- Purpose: passes a motor's torque to the hollow input sleeve of a robot's waist reducer.
- Pinion: 22 teeth, module 1.5, 20° pressure angle, 27 mm wide; its axis is 83.25 mm from the wheel's.
- Sleeve: seat of 69.97 mm, below a flange of 100 mm with six M6 threads on an 86 mm circle.
- Datum: the flange's face, downward. The pinion's teeth reach from 3 mm above it to 24 below. A fixed lid lies 32 below.
- Around it: a housing of 207 mm bore.
- Peak torque on the wheel 71 N m, at up to 800 rpm, reversing at every cycle, in grease.
- 150 a year.

The centre distance fixes the teeth: 2 × 83.25 / 1.5 − 22 = 89. That shares no factor with 22, so every pinion tooth meets every wheel tooth and wear spreads evenly.

The blank is turned and drilled, and the teeth are hobbed. 16MnCr5 is case-hardened for reversing duty, and the 70 mm bore is ground afterwards, so that hardening distortion doesn't leave the wheel off centre on its sleeve.

The face is 22 mm wide and stays within the pinion's teeth. Peak tooth force is 71 / 0.0668 = 1060 N, or 32 N/mm² over width times module, which is light. The wheel leaves 10 mm above the lid, enough for the 6 mm heads of the M6 screws. Six 6.6 mm holes take them, with 4.7 mm of metal left to the bore.

CAD program (FreeCAD, mm):

```python
"""J1 wheel. z runs up from its lower face; the upper one, at z = 22, lies against the sleeve's flange."""

import FreeCAD as App
import Part
from FreeCAD import Vector
from math import acos, cos, degrees, pi, radians, sin, tan

CLEARANCE = {4: 4.5, 5: 5.5, 6: 6.6, 8: 9, 10: 11, 12: 13.5, 16: 17.5, 20: 22}
LEAD_IN = 0.5


def polar(r, angle):
    return Vector(r * cos(radians(angle)), r * sin(radians(angle)), 0)


def circle_of(count, d):
    return [polar(d / 2, 360 * k / count) for k in range(count)]


MODULE = 1.5
WHEEL_TEETH = 89
BACKLASH = 0.08
WHEEL_W = 22
WHEEL_BORE = 70
WHEEL_SPOTS = circle_of(6, 86)


def contour(outside, inside, width, edge=LEAD_IN):
    """The half section (r, z) of a turned piece, with a chamfer on each outside corner."""
    ro, ri = outside / 2, inside / 2
    return [
        (ri + edge, 0), (ro - edge, 0),
        (ro, edge), (ro, width - edge),
        (ro - edge, width), (ri + edge, width),
        (ri, width - edge), (ri, edge),
    ]


def turn(points):
    section = [Vector(r, 0, z) for r, z in points]
    face = Part.Face(Part.makePolygon(section + section[:1]))
    return face.revolve(Vector(0, 0, 0), Vector(0, 0, 1), 360)


def tooth_spaces(teeth, width):
    """What the hob takes out of a 20 degree involute spur gear, with a space on the x axis."""
    pitch = MODULE * teeth / 2
    base, root, past = pitch * cos(radians(20)), pitch - 1.25 * MODULE, pitch + MODULE + 0.2

    def involute(r):
        angle = acos(min(base / r, 1))
        return tan(angle) - angle

    def half(r):
        return degrees((pi * MODULE / 2 + BACKLASH) / 2 / pitch + involute(r) - involute(pitch))

    radii = (root + 0.3 * MODULE, pitch, past)
    right = [polar(r, -half(r)) for r in radii]
    left = [polar(r, half(r)) for r in radii]
    profile = Part.Wire([
        Part.Arc(*right).toShape(),
        Part.LineSegment(right[2], left[2]).toShape(),
        Part.Arc(*left[::-1]).toShape(),
        Part.Arc(left[0], Vector(root, 0, 0), right[0]).toShape(),
    ])
    space = Part.Face(profile).extrude(Vector(0, 0, width))
    return [space.rotated(Vector(0, 0, 0), Vector(0, 0, 1), 360 * k / teeth) for k in range(teeth)]


wheel = turn(contour(MODULE * (WHEEL_TEETH + 2), WHEEL_BORE, WHEEL_W))
wheel = wheel.cut(tooth_spaces(WHEEL_TEETH, WHEEL_W))
wheel = wheel.cut([Part.makeCylinder(CLEARANCE[6] / 2, WHEEL_W, spot) for spot in WHEEL_SPOTS])

result = wheel
Part.show(result)
```
